- Lets a barn robot measure its travel: it turns with a free-running 300 mm rear wheel, past an inductive switch.
- Resolution: one pulse for at most 75 mm of travel.
- Switch: 12 mm face, 4 mm rated range on mild steel, 66 mm from the wheel's axis. Its face stands 4.5 mm from the hub's end face.
- Hub: end face 112 across, with three M5 threads on a 92 circle. In its middle sit a 47 mm shaft seal and the standing axle, which must stay free.
- Speed: up to 7 m/min.
- Splashed with slurry and hosed down.
- Two in each robot, 800 a year.

A wheel of 300 rolls 942 mm a turn, so 75 mm steps need at least 13 pulses. I take 16 holes, or 59 mm a pulse.

On the 132 circle they are 25.9 apart. With 14 mm holes the switch's 12 mm face sees a full gap and then a land of almost its own width, so on and off last about equally long.

The disc is laser-cut from 3 mm stainless 304 and tumbled. That leaves a gap of 1.5 to the switch. Stainless cuts the range to roughly 0.7 × 4 = 2.8 mm, which still covers it, and nothing can flake off into the gap.

The outside is 156, leaving a 5 mm rim beyond the holes. A 72 mm opening keeps clear of seal and axle. Three 5.5 holes take the screws.

CAD program (CadQuery, mm):

```python
"""Counter disc."""

import math
import cadquery as cq

WHEEL_PCD = 92
COUNTER_R = 66
COUNTER_HOLES = 16
COUNTER_T = 3


def polar(radius, angle):
    return radius * math.cos(math.radians(angle)), radius * math.sin(math.radians(angle))


def circle_of(pcd, count, start=0):
    return [polar(pcd / 2, start + 360 * k / count) for k in range(count)]


result = (
    cq.Workplane("XY")
    .circle(COUNTER_R + 12)
    .circle(72 / 2)
    .pushPoints(circle_of(WHEEL_PCD, 3, 30))
    .circle(5.5 / 2)
    .pushPoints(circle_of(2 * COUNTER_R, COUNTER_HOLES))  # 59 mm of travel from hole to hole
    .circle(14 / 2)
    .extrude(COUNTER_T)
)
```
